Where the signal cable leaves the motor's rear cap, a small part has to press its seal home and stop the cable from being pulled out.

Work from the cable's axis, at the flat seat on the cap. The cable is 6.5 mm thick. Round it the cap has a recess 9.5 mm wide and 3 mm deep. In it lie the 0.5 mm flange of a ferrule crimped to the cable and, on top, a rubber grommet 3 mm thick, so the rubber stands 0.5 mm proud until it is pressed down. The cap has two M2 threads, 4.6 mm deep, 7 mm to either side.

The flat is about 24 mm along the screws and 12 mm across. Nothing may rise more than 9.5 mm above it. The place is splashed and warm, and the cable gets tugged by hand. We fit 5,000 a year, and the part is threaded on the cable before the plug is crimped.

The plate only has to bridge two screws 14 mm apart and flatten 0.5 mm of rubber. Glass-filled nylon is stiff enough, needs no paint and comes finished from a simple mould.

It is 19 × 11.5 mm, which fits the flat, and 4 mm thick. An M2 × 8 screw then has 4 mm of thread in the cap and stops short of the bottom. With the screw heads it stands 5.6 mm high.

The cable hole is 7 mm. That clears the jacket by 0.25 mm all round and still covers the outer 1.25 mm of the 9.5 mm recess. The rim presses the grommet, the grommet presses the ferrule's flange, and a pull on the cable ends there.

The screw holes are 2.4 mm, with 2.3 mm of plastic between them and the cable hole. The corners are rounded to 0.8 mm, and the sides have 1° of draft.

The part in CadQuery (millimetres):

```python
"""Clamp plate."""

import cadquery as cq

CLEARANCE = {2: 2.4, 2.5: 2.7, 3: 3.4, 4: 4.5, 5: 5.5, 6: 6.6}
CLAMP = (19, 11.5, 4)
CLAMP_SCREW_X = 7
SIGNAL_HOLE_D = 7
CLAMP_SCREWS = [(x, 0) for x in (-CLAMP_SCREW_X, CLAMP_SCREW_X)]

plate = (
    cq.Workplane("XY")
    .placeSketch(cq.Sketch().rect(*CLAMP[:2]).vertices().fillet(0.8))
    .extrude(CLAMP[2], taper=1)
    .moveTo(0, 0)
    .circle(SIGNAL_HOLE_D / 2)
    .cutBlind(CLAMP[2], taper=-1)
    .pushPoints(CLAMP_SCREWS)
    .circle(CLEARANCE[2] / 2)
    .cutBlind(CLAMP[2], taper=-1)
)

result = plate
```
